A propeller blade is moulded in PA6-GF30, and its root is too thick to cool without voids. This insert fills the middle, so that no layer moulded over it exceeds 5 mm.

Datum: the blade's pivot, x toward the tip, leading edge on +y. The root is 38 mm wide and 13.3 mm thick, with flat faces and a 14 mm eye for a pressed bush. Outward the blade is 9.5 mm thick at x = 48, 8 at 72, 7 at 130, 5.8 at 220, 4.3 at 320 and 2.2 at the tip, 419. Its leading and trailing edges lie at y = 17 and -36 at x = 48, 19 and -64 at 72, 18.5 and -55 at 130, 17 and -43 at 220, 15.5 and -30 at 320, and 13 and -18 at the tip. Its pitch is 0° at the root, 13° at x = 72, 9° at 320.

At 4,000 rpm the blade pulls on its eye with an estimated 4.5 kN. The insert must fuse with the blade and stay in place while the mould fills. It will be out in rain. Make 1,800 a year.

To fuse with the blade and shrink like it, the core is of the same PA6-GF30, injection moulded first and laid in the blade's mould.

It is a twisted plate along the middle of the blade's sections. It is 4.4 mm thick at the root and thins to 1.8 mm at x = 320. That leaves about 4.5 mm of new nylon on each face of the root and less further out. Beyond x = 320 the blade is thin enough to mould alone, so the core ends there.

Around the eye a 19 mm boss runs through the full 13.3 mm. It stands on the mould's faces and, with pins that draw back as the mould fills, holds the core at mid-height. The bush is pressed into its 14 mm bore. Round the eye the root's outline stays 2.2 mm inside the blade's, and at the trailing edge the gap narrows to 1.1 mm at x = 32, so the second shot wraps round it and shares the pull. Blunt edges about 1 mm thick fill well.

The part in build123d (millimetres):

```python
"""Anticlockwise core."""

import functools
import math
from build123d import *

def sin(degrees):
    return math.sin(math.radians(degrees))


def tan(degrees):
    return math.tan(math.radians(degrees))


DRAFT = 1
PIVOT_L = 16
PIVOT_HOLE = 14
FRICTION_T = 1
WAVE_H = 0.7
ROOT_W = 38
ROOT_L = 32
ROOT_T = PIVOT_L - 2 * FRICTION_T - WAVE_H
BLADE = [*((x, ROOT_W / 2, -ROOT_W / 2, 14.2, 0, 0) for x in (-20, 17)), (ROOT_L, 17, -19, 12, 0, 0), (48, 17, -36, 9.5, 10, 0.02), (72, 19, -64, 8, 13, 0.04),
         (130, 18.5, -55, 7, 12, 0.04), (220, 17, -43, 5.8, 11, 0.04), (320, 15.5, -30, 4.3, 9, 0.04), (419, 13, -18, 2.2, 7, 0.04)]
CHORD = [0, 0.05, 0.15, 0.32, 0.6, 0.8, 0.92, 1]  # shares of the chord, and the shares of the thickness there
AEROFOIL, NECK = [0, 0.66, 0.96, 1, 0.54, 0.22, 0.07, 0], [0, 0.75, 0.97, 1, 1, 0.97, 0.75, 0]
CENTROID = (0.39, 0.8)  # of a section, as shares of chord and camber; all lie level with the root, so that spinning doesn't bend the neck
BLADE_LAND = 0.8  # at both edges
CORE = [(4.4, 0.94), (4.4, 0.94), (4.4, 0.97), (4.4, 0.78), (4, 0.66), (3.4, 0.6), (2.6, 0.55), (1.8, 0.5)]  # at each station its thickness, and the share of the chord where it ends
CORE_LEAD, CORE_LAND, CORE_RIM, CORE_BOSS_D = 0.06, 1.1, 2.2, 19
UP = (Align.CENTER, Align.CENTER, Align.MIN)
FLIP = Rot(180, 0, 0)


def outline(corners):
    """A flat face through corners (x, y) or (x, y, radius)."""
    spots, ends = [Vector(*c[:2]) for c in corners], []
    for k, corner in enumerate(corners):
        here, radius = spots[k], corner[2] if len(corner) > 2 else 0
        back, on = (spots[k - 1] - here).normalized(), (spots[(k + 1) % len(spots)] - here).normalized()
        half = back.get_angle(on) / 2
        ends.append((here + back * radius / tan(half), here + (back + on).normalized() * radius * (1 / sin(half) - 1), here + on * radius / tan(half)) if radius else (here,))
    edges = []
    for end, following in zip(ends, ends[1:] + ends[:1]):
        if len(end) == 3:
            edges.append(Edge.make_three_point_arc(*end))
        if (following[0] - end[-1]).length > 1e-6:
            edges.append(Edge.make_line(end[-1], following[0]))
    face = Face(Wire(edges))
    return face if face.normal_at().Z > 0 else -face


def inset(corners, by):
    """The corners of the same outline, moved inward."""
    spots = [Vector(*c[:2]) for c in corners]
    way = math.copysign(1, sum(a.cross(b).Z for a, b in zip(spots, spots[1:] + spots[:1])))
    moved = []
    for k, corner in enumerate(corners):
        into, out = (spots[k] - spots[k - 1]).normalized(), (spots[(k + 1) % len(spots)] - spots[k]).normalized()
        spot = spots[k] + Vector(0, 0, way).cross(into + out) * by / (1 + into.dot(out))
        radius = corner[2] - by * way * math.copysign(1, into.cross(out).Z) if len(corner) > 2 and corner[2] else 0
        moved.append((spot.X, spot.Y, max(radius, 0.3) if radius else 0))
    return moved


def rectangle(x0, x1, y0, y1, radius=0):
    return [(x0, y0, radius), (x1, y0, radius), (x1, y1, radius), (x0, y1, radius)]


def drafted(corners, z0, z1, draft=DRAFT):
    """A prism on an outline that narrows from z0 to z1."""
    return Solid.make_loft([Pos(0, 0, z0) * outline(corners).outer_wire(), Pos(0, 0, z1) * outline(inset(corners, abs(z1 - z0) * tan(draft))).outer_wire()], ruled=True)


def mean_line(x, lead, trail, thickness, pitch, camber, hand, start=0, end=1):
    """Points along the middle of a section, between two shares of its chord."""
    chord = lead - trail
    return [Vector(x, hand * (lead - chord * f), chord * ((CENTROID[0] - f) * tan(pitch) + camber * (4 * f * (1 - f) - CENTROID[1]))) for f in (start + (end - start) * share for share in CHORD)]


def along_chord(points):
    return Edge.make_spline(points, parameters=[math.sqrt(f) for f in CHORD])


def blade_section(middle, thickness, pitch, land=BLADE_LAND):
    """A cambered aerofoil, or the fuller neck, with a land at each edge."""
    halves = [(land + (thickness - land) * t) / 2 for t in (AEROFOIL if pitch else NECK)]
    upper, lower = ([p + Vector(0, 0, s * half) for p, half in zip(middle, halves)] for s in (1, -1))
    return Wire([along_chord(upper), Edge.make_line(upper[-1], lower[-1]), along_chord(lower), Edge.make_line(lower[0], upper[0])])


def root_trim(r):
    """It rounds the eye, and leaves a flat for each washer that runs out into the neck."""
    eye, free = [(ROOT_L + 1, -r - 0.5), (ROOT_L + 1, r + 0.5), (-r, r + 0.5, r), (-r, -r - 0.5, r)], BLADE[-1][0]
    with BuildPart() as trim:
        add([drafted(eye, 0, s * ROOT_T / 2) for s in (1, -1)])
        extrude(outline(rectangle(ROOT_L, 2 * free, -free, free)), free, both=True)
    return trim.part


@functools.cache
def whole_blade(hand):
    """A blade along x from its pivot; hand 1 turns anticlockwise."""
    with BuildPart() as body:
        add(Solid.make_loft([blade_section(mean_line(*row, hand), *row[3:5]) for row in BLADE], ruled=True))
        add(root_trim(ROOT_W / 2), mode=Mode.INTERSECT)
        Hole(PIVOT_HOLE / 2, ROOT_T)
    return body.part


def core_lines(hand):
    return [mean_line(*row, hand, CORE_LEAD, end) for row, (_, end) in zip(BLADE, CORE)]


def core_body(hand):
    """With its boss, which the root's flats cut off."""
    with BuildPart() as body:
        add(Solid.make_loft([blade_section(middle, thickness, row[4], CORE_LAND) for middle, (thickness, _), row in zip(core_lines(hand), CORE, BLADE)], ruled=True))
        add(root_trim(ROOT_W / 2 - CORE_RIM), mode=Mode.INTERSECT)
        with Locations(Pos(), FLIP):
            Cone(CORE_BOSS_D / 2, CORE_BOSS_D / 2 - ROOT_T * tan(DRAFT), ROOT_T, align=UP)
    return body.part


hand = 1

with BuildPart() as core:
    add(core_body(hand))
    add(whole_blade(hand), mode=Mode.INTERSECT)

result = core.part
```
